- Holds the lower end of a removable post between two straps in a 166 kN bending press. The post also swings on it.
- Datum: the frame's middle plane; the stack is the same on both sides.
- Post: 20 mm thick, with a 16 mm slot.
- Straps: 12 mm thick, inner faces 10.2 mm out, holes 16 mm.
- Sheet feet: 2 mm thick against the straps, outer faces 24.2 mm out, holes 16.2 mm.
- Room outside the feet: 14 mm all round the pin's centre line.
- It must stay in during use and come out for service.
- Load: 87 kN from the post, shared by the straps, repeated.
- Grease and dust; 3,000 a year.

The holes allow just under 16 mm, so strength has to come from the steel. Each strap takes 43.7 kN, centred 11.2 mm from the middle of the post's half load. That bends the pin to 43.7 kN x 11.2 mm / 391 mm³ = 1,250 MPa, with 221 MPa of shear at the strap faces. Only a hard alloy steel stands this: 42CrMo4, turned, hardened to 48 HRC and ground to 15.85 mm. The margin is small, so this is a part to test.

A 20 mm head, 4 mm thick, bears on one foot. At the other end a groove 12 mm across takes a snap-on retaining ring, which needs no thread and comes off for service. There is 48.7 mm between head and groove, which leaves 0.3 mm of play over the stack. The groove lies outside the feet, away from the bending. Chamfered ends help the pin through the five layers.

The part in build123d (millimetres):

```python
"""Pivot pin, along z. The underside of its head is on z = 0; with the head against its foot, the frame's middle plane is at z = 24.2."""

from build123d import *

STRAP_T = 12
TONGUE = 20.4
FRAME_X = TONGUE / 2 + STRAP_T
PIN_D = 15.85
FOOT_T = 2
CLIP_D, CLIP_W, PIVOT_HEAD_D, PIVOT_HEAD_L, PIVOT_END = 12, 1.35, 20, 4, 4
PIVOT_GRIP = 2 * (FRAME_X + FOOT_T) + 0.3


def section(*points):
    """Half section of a round piece, from (diameter, z) corners."""
    return Face(Wire.make_polygon([(d / 2, 0, z) for d, z in points]))


end = PIVOT_GRIP + CLIP_W + PIVOT_END
with BuildPart() as pin:
    revolve(section((0, -PIVOT_HEAD_L), (PIVOT_HEAD_D - 2, -PIVOT_HEAD_L), (PIVOT_HEAD_D, 1 - PIVOT_HEAD_L), (PIVOT_HEAD_D, 0), (PIN_D, 0), (PIN_D, PIVOT_GRIP), (CLIP_D, PIVOT_GRIP),
                    (CLIP_D, PIVOT_GRIP + CLIP_W), (PIN_D, PIVOT_GRIP + CLIP_W), (PIN_D, end - 1), (PIN_D - 2, end), (0, end)), Axis.Z)

result = pin.part
```
